The filler cap of a drone's spray tank must not get lost in the field. This part gives its tether a fixed end on the tank. 2,000 are needed a year.

Datum: the flat shoulder at the foot of the filler neck, on the neck's axis; z points out of the neck.
- The tank is HDPE. The shoulder is a round boss of 98 mm diameter. The tank's sloping top meets it 17.7 mm below the shoulder at -y, the side to which the neck leans, and 15.7 mm below it a quarter turn away.
- The neck carries a moulded thread of 72 mm outer diameter, over which the part has to pass.
- When the cap is tight, its 96 mm skirt ends at z 2.5 mm.
- The tether has an eye that presses onto a small stud. The stud must lie below the cap's skirt, clear of a gloved hand.
- It carries the hanging cap, under 0.1 kg, and must stay on for good.
- Pesticide and sunlight.

Staying on for good points to welding, and only HDPE welds well to an HDPE tank. That settles the material, in a UV-stabilised grade because of the sunlight, and injection moulding gives the thin ring and its stud in one shot.

The ring is 2 mm thick, which leaves 0.5 mm under the tightened cap. Its bore is 72.6 mm, so it drops over the thread with 0.3 mm a side, and it rests on the shoulder with a broad face for the weld. It is about 103 mm across, slightly wider than the shoulder.

From its edge a tab hangs down beside the boss, at least 0.4 mm clear of it. It is 17 mm long and tapers from 16 to 11 mm in width and from 1.8 to 1.2 mm in thickness, so it releases from the mould. Its end stays 0.7 mm clear of the tank's top at -y. A quarter turn away it would strike the tank by 1.3 mm, so the ring must be welded on with the tab at -y.

The stud stands outward from the tab, 11 mm below the shoulder. It stands out about 4.3 mm up to its head, and tapers from 3.5 to 3.0 mm on the way.

A plain stud wouldn't hold the tether for good: it narrows toward its end, so the eye could work its way off. The head is 4.5 mm across and 1 mm thick. It is square behind, where it overlaps an eye of 3.5 mm by 0.5 mm all round, and its outer edge is rounded to lead the eye on. Such an eye stretches by 29% as it passes the head, so the tether has to be of a rubbery material.

The stud points across the mould's direction, and a single slide drawn off along it would catch behind the head. The mould therefore takes two slides, which meet along the stud's axis and part sideways.

The model, in FreeCAD:

```python
"""Tether collar."""

import FreeCAD as App
import Part
from FreeCAD import Vector

NECK_D = 68
SHOULDER_D = 98
RIDGE_H = 2
CAP_PLAY = 0.3
COLLAR_T = 2


def oblong(w, h, at, z):
    x, y = at
    return Part.makePolygon([
        Vector(x - w / 2, y - h / 2, z),
        Vector(x + w / 2, y - h / 2, z),
        Vector(x + w / 2, y + h / 2, z),
        Vector(x - w / 2, y + h / 2, z),
        Vector(x - w / 2, y - h / 2, z),
    ])


def rod(d, start, end, end_d=None):
    """A round boss or hole between two points; with end_d, a cone."""
    way = end - start
    if end_d:
        return Part.makeCone(d / 2, end_d / 2, way.Length, start, way)
    return Part.makeCylinder(d / 2, way.Length, start, way)


STUD_D, STUD_AT = 3.6, Vector(0, -SHOULDER_D / 2 - 1.3, -11)
STUD_HEAD_D, STUD_HEAD_T = 4.5, 1  # keeps the tether's eye on

r = SHOULDER_D / 2 + 0.3
collar = Part.makeCone(r + 2.2, r + 2, COLLAR_T)
collar = collar.cut(Part.makeCylinder(NECK_D / 2 + RIDGE_H + CAP_PLAY, COLLAR_T))
tab = Part.makeLoft([oblong(w, t, (0, -r - 1), z) for w, t, z in ((16, 1.8, 0), (11, 1.2, -17))], True)
stud = rod(STUD_D, STUD_AT, STUD_AT - Vector(0, 5, 0), end_d=STUD_D - 0.6)
head = rod(STUD_HEAD_D, STUD_AT - Vector(0, 5, 0), STUD_AT - Vector(0, 5 + STUD_HEAD_T, 0))
collar = collar.fuse(tab).fuse(stud).fuse(head)
collar = collar.makeFillet(0.8, [min(collar.Edges, key=lambda e: e.CenterOfMass.y)])  # leads the eye over the head

result = collar
Part.show(result)
```
